A robot's elbow bearing needs an outer closure that its shaft can pass through. Datum is the end face of the iron bearing housing, outward positive.

The housing's bore is 109.94 mm and its end face 152 mm across. Inside, a locknut 92 mm in diameter ends at -7. The shaft, 66.8 mm there, turns up to 70° either way from its middle position. It carries a rubber V-ring whose lip runs on your outer face, out to a diameter of 76 mm; that face must lie at +6. A spring balancer hangs alongside, from +34.

The closure keeps grease in and carries no bearing load. Oil mist, scale and wash water reach it. Fitters must be able to regrease the bearing with the closure in place, and to take it off to reach the nut. We build 300 a year.

This is a plain ring with a flange, so I turn it from C45 bar and paint it. The spigot, and the outer face out to a diameter of 80 mm, are masked and greased instead: paint would upset the press fit and wear off under the lip.

A spigot of 110.03 mm, 5 mm long, presses into the 109.94 bore and needs no screws. It ends 2 mm before the locknut. The flange is 124 mm across and 6 thick: it stops the cap against the housing and brings the outer face to where the V-ring needs it. The bore of 67.4 leaves 0.3 mm all round the shaft, a narrow gap behind the rubber lip.

One M10 × 1 hole goes right through, 47 mm from the centre. That is outside the lip's track and inside the spigot. It takes a grease gun, then a plug, and a puller screws into the same thread when the cap has to come off. Press the cap in with this hole on the side away from the balancer, so that both have room.

The part in CadQuery (millimetres):

```python
"""Open elbow cap. z = 0 is the spigot's inner end, at -5 from the housing's end face; +z points outward."""

import cadquery as cq

LEAD = 0.5  # lead-in chamfer of turned pieces

ELBOW_BEARING_OUTSIDE = 110  # taper roller bearing 32014, 70 x 110 x 25
ELBOW_NECK = 66.8
SPIGOT_D, SPIGOT_LENGTH = ELBOW_BEARING_OUTSIDE + 0.03, 5
FLANGE_D, FLANGE_LENGTH = 124, 6
BORE_D = ELBOW_NECK + 0.6
CAP_PORT = (0, 47)  # for the grease gun, and for a puller
CAP_PORT_THREAD = 10  # M10 x 1, tapped right through

spigot = (
    cq.Workplane("XY")
    .circle(SPIGOT_D / 2)
    .extrude(SPIGOT_LENGTH)
    .faces("<Z")
    .edges()
    .chamfer(LEAD)
)

flange = (
    cq.Workplane("XY", origin=(0, 0, SPIGOT_LENGTH))
    .circle(FLANGE_D / 2)
    .extrude(FLANGE_LENGTH)
    .edges("%CIRCLE")
    .chamfer(LEAD)
)

result = (
    spigot.union(flange)
    .faces(">Z")
    .workplane(origin=(0, 0, 0))
    .hole(BORE_D)
    .edges("%CIRCLE")
    .edges(cq.selectors.RadiusNthSelector(0))
    .chamfer(LEAD)
    .faces(">Z")
    .workplane(origin=(0, 0, 0))
    .pushPoints([CAP_PORT])
    .hole(CAP_PORT_THREAD)
)
```
